Motorcycle tyres climb a ramp on these cross members, which also act as fence bars when the ramp stands on edge. Each one spans the 296 mm between two aluminium side rails, whose inner faces are flat from 15 to 47 mm below their top edge; at 47 mm a ledge 5 mm wide supports it from below. A wheel may put 1,560 N on the middle of a single one, in rain and with mud on the tyre. Water must be able to get out. With 18 in each ramp, 72,000 are needed a year.

At 21 km a year a special extrusion pays, so the rung is a 25 mm square tube in 6061-T6 with its tread formed in the die: four ribs, 3 mm wide and 0.4 mm high, running across the tyre's path.

The wall is 1.8 mm, which gives 1,206 mm³. Taken as simply supported, the wheel makes 1,560 x 0.296 / 4 = 115 Nm and 96 MPa at the middle, far from any weld and well under the alloy's yield of about 240 MPa. With fixed ends the moment there is half as much, 48 MPa, against 115 MPa allowed beside a weld.

The ends are sawn square to butt against the rails. Two 6 mm holes in one side wall let out air and most of the water. They sit at mid-height, where bending is least, and 18 mm from the ends, clear of the weld beads.

The part in FreeCAD (millimetres):

```python
"""Rung, centred on the origin: its length runs along z, and its tread faces -y, which is up on the ramp."""

import FreeCAD as App
import Part
from FreeCAD import Vector

WIDTH = 356
RAIL_T = 30
RUNG, RUNG_R = 25, 1
RUNG_WALL = 1.8
RIBS, RIB_W, RIB_H, RIB_PITCH = 4, 3, 0.4, 6.6
VENT_D, VENT_AT = 6, 18
RUNG_L = WIDTH - 2 * RAIL_T


def rounded_bar(side):
    """Square bar along z, centred on the origin, with its long edges rounded."""
    bar = Part.makeBox(side, side, RUNG_L, Vector(-side / 2, -side / 2, -RUNG_L / 2))
    long_edges = [e for e in bar.Edges if abs(e.Vertexes[0].Z - e.Vertexes[1].Z) > RUNG_L / 2]
    return bar.makeFillet(RUNG_R, long_edges)


left = Vector(-RIB_W / 2, -RUNG / 2, -RUNG_L / 2)
crest = Vector(0, -RUNG / 2 - RIB_H, -RUNG_L / 2)
right = Vector(RIB_W / 2, -RUNG / 2, -RUNG_L / 2)
profile = Part.Wire([
    Part.Arc(left, crest, right).toShape(),
    Part.LineSegment(right, left).toShape(),
])
rib = Part.Face(profile).extrude(Vector(0, 0, RUNG_L))

bore = rounded_bar(RUNG - 2 * RUNG_WALL)

vents = [
    Part.makeCylinder(VENT_D / 2, 2 * RUNG_WALL, Vector(-RUNG / 2, 0, z), Vector(1, 0, 0))
    for z in (-RUNG_L / 2 + VENT_AT, RUNG_L / 2 - VENT_AT)
]

part = rounded_bar(RUNG)
for i in range(RIBS):
    part = part.fuse(rib.translated(Vector((i - (RIBS - 1) / 2) * RIB_PITCH, 0, 0)))
part = part.removeSplitter()

result = part.cut(bore).cut(vents).removeSplitter()
Part.show(result)
```
